A truck's steering motor turns a gear of 125 teeth, module 2, 20° and 16 mm wide, through one pinion at a centre distance of 150 mm; 200 pinions are needed a year. The motor's 14 mm shaft has a 5 × 5 × 16 key and ends 17.5 mm beyond its shoulder, with an M5 thread for a screw and a 20 mm washer; the gear's lower face lies 1 mm beyond that shoulder. The pinion gives 17 N m, 32 at peak, reverses often, is greased, and turns in a bracket with an inner radius of 29 mm.

The centre distance leaves a pitch diameter of 50, so the pinion has 25 teeth and a ratio of 5. That is enough teeth to avoid undercut. The tip diameter of 54 clears the bracket by 2 mm.

At peak the tooth force is 32/0.025 = 1,280 N, about 118 MPa at the root. The gear steers through 180°, which is 2.5 turns of the pinion, so in a full sweep each pinion tooth meets load two or three times, and one on the gear once at most. I therefore use 42CrMo4, bought quenched and tempered to about 300 HB, which wears better than plain carbon steel.

The width of 18 mm does two jobs. It covers the gear with 1 mm to spare on each side, so small height errors don't narrow the contact. It also stands 0.5 beyond the shaft's end, so the washer clamps the pinion and not the shaft.

The blank is turned and bored, the teeth are hobbed and the keyway is broached, 2.3 deep. The piece is blackened.

CAD program (FreeCAD, mm):

```python
"""Pinion."""

import math
import FreeCAD as App
import Part
from FreeCAD import Vector

LEAD_IN = 0.5
DRIVE_END_D = 14
MODULE = 2
PINION_TEETH = 25
BACKLASH = 0.1
GEAR_T = 16

KEYWAY = {5: 2.3, 4: 1.8}  # depth in the hub

PINION_T = GEAR_T + 2


def keyed_bore(shaft, size):
    r = shaft / 2
    outline = Part.makePolygon([
        Vector(0, 0, 0),
        Vector(r + LEAD_IN, 0, 0),
        Vector(r, 0, LEAD_IN),
        Vector(r, 0, PINION_T - LEAD_IN),
        Vector(r + LEAD_IN, 0, PINION_T),
        Vector(0, 0, PINION_T),
        Vector(0, 0, 0),
    ])
    bore = Part.Face(outline).revolve(Vector(0, 0, 0), Vector(0, 0, 1), 360)
    key = Part.makeBox(r + KEYWAY[size], size, PINION_T, Vector(0, -size / 2, 0))
    return bore, key


def gear_outline(teeth):
    """Involute teeth of 20 degrees, a tooth on +X."""
    pitch = MODULE * teeth / 2
    base, root, tip = pitch * math.cos(math.radians(20)), pitch - 1.25 * MODULE, pitch + MODULE
    involute = lambda r: math.tan(math.acos(min(base / r, 1))) - math.acos(min(base / r, 1))
    half = lambda r: (math.pi * MODULE / 2 - BACKLASH) / (2 * pitch) + involute(pitch) - involute(r)
    at = lambda r, a: Vector(r * math.cos(a), r * math.sin(a), 0)
    start, step, edges = max(base, root), 2 * math.pi / teeth, []
    for a in (k * step for k in range(teeth)):
        flank = (start, (start + tip) / 2, tip)
        for side in (-1, 1):
            edges.append(Part.Arc(*[at(r, a + side * half(r)) for r in flank]).toShape())
            if start > root:
                edges.append(Part.LineSegment(at(root, a + side * half(start)), at(start, a + side * half(start))).toShape())
        edges.append(Part.Arc(at(tip, a - half(tip)), at(tip, a), at(tip, a + half(tip))).toShape())
        edges.append(Part.Arc(at(root, a + half(start)), at(root, a + step / 2), at(root, a + step - half(start))).toShape())
    return Part.Face(Part.Wire(Part.sortEdges(edges)[0]))


pinion = gear_outline(PINION_TEETH).extrude(Vector(0, 0, PINION_T))
for tool in keyed_bore(DRIVE_END_D, 5):
    pinion = pinion.cut(tool)

result = pinion
Part.show(result)
```
